A servo gripper needs sliding jaws, each driven by a rack. The origin is the pinion's axis at its lower face, with the jaw shut; x is the opening direction.

- Pinion: 12 teeth, module 2, 25° pressure angle, height 0 to 7. The rack meshes on the +y side, and the body's wall is at y = 18.2.
- Two 4 mm steel rods run along x at y = ±10.5, height 11.2.
- An identical jaw, turned half a turn, shares the rods and closes against this one at x = 0.
- Travel 22 mm; the body's stop is at x = 35.7.
- The body rises to 7.5 beside the racks.
- A rubber pad, 12 wide, 20 high and 1.5 thick, grips at height 29.
- Grip force up to 100 N at the pad, holding 2 kg. Dry, indoors.
- 100 a year, two in each gripper.

The grip acts 25.5 mm above the middle of the rack, so 100 N tries to tip the jaw with 2.55 N m. A long bush on one rod resists that. It's 19.5 mm long, which keeps the forces at its ends near 2550 / 19.5 = 130 N. On the other rod there's only room for a 7 mm eye, which starts 0.5 mm beyond the opposite jaw's bush when both are shut.

The rack runs from x = −26 to 13.5. Fully open it still reaches 4 mm past the pinion's centre, so the teeth stay in mesh. Behind the tooth roots 3.7 mm of material remain.

The finger is 32 mm wide and 13 mm deep at its root and tapers to the tip at height 44. Bending at the root is 100 × 13.6 / (32 × 13² / 6) = 1.5 MPa. The pad sits 1 mm deep and stands 0.5 mm proud.

It's printed in PETG on the back of its rack, with support under the finger, which hangs 2 to 12.5 mm above the bed. The finger and the bar of the rack then bend along the layers, but the teeth bend across them. A tooth is 3.9 mm high, 7 mm wide and 5.1 mm thick at its root, so 100 N at its tip gives 100 × 3.9 / (7 × 5.1² / 6) = 13 MPa, about half of what printed PETG holds between layers.

CAD program (FreeCAD, mm):

```python
"""Jaw."""

import FreeCAD as App
import Part
from FreeCAD import Vector
from math import pi, radians, tan

RUN = 0.3
PRESSURE_ANGLE = 25
DEDENDUM = 1.15
HORN_Z = (84.5, 86, 89)
PINION_MODULE = 2
PINION_TEETH = 12
PINION_R = PINION_MODULE * PINION_TEETH / 2
RACK_X, RACK_Z, RACK_BACK, RACK_BACKLASH = (-26, 13.5), (HORN_Z[2], 96), 18, 0.1
GUIDE_ROD, GUIDE_RODS, JAW_BUSH = (4, 80), [(y, 100.2) for y in (-10.5, 10.5)], (-6, 6.5)  # rear end and inner side of a jaw's long bush
JAW_FOOT = 104.4
JAW_TIP = 133
GRIP_POINT = 118
PAD, PAD_PROUD = (1.5, 12, 20), 0.5


def polygon(points, z):
    corners = [Vector(x, y, z) for x, y in points]
    return Part.makePolygon(corners + corners[:1])


def block(x, y, z):
    return Part.makeBox(x[1] - x[0], y[1] - y[0], z[1] - z[0], Vector(x[0], y[0], z[0]))


def make_jaw():
    """Drawn shut: its pad grips at X = 0, and the pinion's lower face, height 0 in the brief, is at Z = 89. It slides on both rods: by a long bush over its own rack, and by an eye beyond the other jaw's bush."""
    back, (low, high), pitch = RACK_X[1], RACK_Z, pi * PINION_MODULE
    roof, (bush_end, bush_side) = high + RUN, JAW_BUSH
    tip, root = PINION_R - 0.8 * PINION_MODULE, PINION_R + DEDENDUM * PINION_MODULE
    gap = lambda y: pitch / 4 + RACK_BACKLASH + (PINION_R - y) * tan(radians(PRESSURE_ANGLE))

    # rack, bush and eye
    jaw = block(RACK_X, (tip, RACK_BACK), (low, high))
    jaw = jaw.fuse(block((bush_end, back), (tip, RACK_BACK), (high, roof))).removeSplitter()
    for k in range(-4, 2):
        profile = polygon([(k * pitch + side * gap(y), y) for side, y in ((-1, tip), (1, tip), (1, root), (-1, root))], low)
        jaw = jaw.cut(Part.Face(profile).extrude(Vector(0, 0, roof - low)))
    jaw = jaw.multiFuse([
        block((bush_end, back), (bush_side, RACK_BACK), (roof, JAW_FOOT - RUN)),
        block((0.5 - bush_end, back), (2 - RACK_BACK, RACK_BACK - 2), (roof, JAW_FOOT)),
        block((PAD_PROUD, back), (0.5 - bush_side, RACK_BACK - 2), (roof, JAW_FOOT)),
    ]).removeSplitter()
    for y, z in GUIDE_RODS:
        jaw = jaw.cut(Part.makeCylinder((GUIDE_ROD[0] + 0.2) / 2, back - bush_end, Vector(bush_end, y, z), Vector(1, 0, 0)))

    # finger, with the seat of its pad
    sections = ((JAW_FOOT, back, RACK_BACK - 2), (JAW_TIP - 4, 10, 8.5), (JAW_TIP, 5, 5.5))
    finger = Part.makeLoft([polygon([(0, -half), (x, -half), (x, half), (0, half)], z) for z, x, half in sections], True, True)
    # trim the front flat, flush with the foot
    finger = finger.cut(block((-1, PAD_PROUD), (-RACK_BACK, RACK_BACK), (JAW_FOOT - 1, JAW_TIP + 1)))
    jaw = jaw.fuse(finger).removeSplitter()
    width, height = PAD[1] + RUN, PAD[2] + RUN
    jaw = jaw.cut(block((0, PAD[0]), (-width / 2, width / 2), (GRIP_POINT - height / 2, GRIP_POINT + height / 2)))
    return jaw.removeSplitter()


result = make_jaw()
Part.show(result)
```
